A farm drone's tank is filled through a wide mouth, and this part seals its lid against splashing liquid and rain. The mouth is a rounded rectangle, 336 x 227 mm with slightly bowed long sides; its moulded rim is flat from 3 to 16 mm inside that outline, and two ribs under the lid leave a groove from about 5 to 10 mm inside it. Shut, the lid stands 3.4 mm above the rim, and its over-centre catches push it 0.8 mm lower on their way; it is opened at every filling, meets seed dust and spray chemicals, and 1,000 are needed a year.

A moulded tank's rim is never quite flat, and hand catches can't press hard. So the seal has to be soft, and I choose closed-cell EPDM foam, which doesn't soak up liquid.

It starts 5 mm thick. Shut at 3.4 mm it is squeezed by about a third, which leaves it something to give where the rim is low. As the catches go over centre it is pressed to 2.6 mm, about half, and its push back then holds them shut.

The ring is 5 mm wide and follows the mouth's outline 5 mm in, so it lies wholly on the flat of the rim. The groove is a touch narrower at its root, so the ribs grip the foam and it needs no glue.

A steel-rule die cuts it from sheet in one piece, without a joint that could leak.

CAD program (CadQuery, mm):

```python
"""Lid gasket."""

import cadquery as cq

MOUTH_HALF = 168
MOUTH_REAR = -91
MOUTH_FRONT = 136
MOUTH_BULGE = 18
MOUTH_R = 41
LID_SEAL = 5
LID_SEAL_INSET = 5


def tank_section(half, rear, front, bulge, radius, grow, height):
    outline = (
        cq.Workplane("XY")
        .moveTo(-half, rear + bulge)
        .threePointArc((0, rear), (half, rear + bulge))
        .lineTo(half, front - bulge)
        .threePointArc((0, front), (-half, front - bulge))
        .close()
        .extrude(-height)
        .edges("|Z")
        .fillet(radius)
    )
    return outline.faces(">Z").wires().toPending().offset2D(grow).extrude(height, combine=False)


def mouth(grow):
    return tank_section(MOUTH_HALF, MOUTH_REAR, MOUTH_FRONT, MOUTH_BULGE, MOUTH_R, grow, LID_SEAL)


result = mouth(-LID_SEAL_INSET).cut(mouth(-LID_SEAL_INSET - LID_SEAL))
```
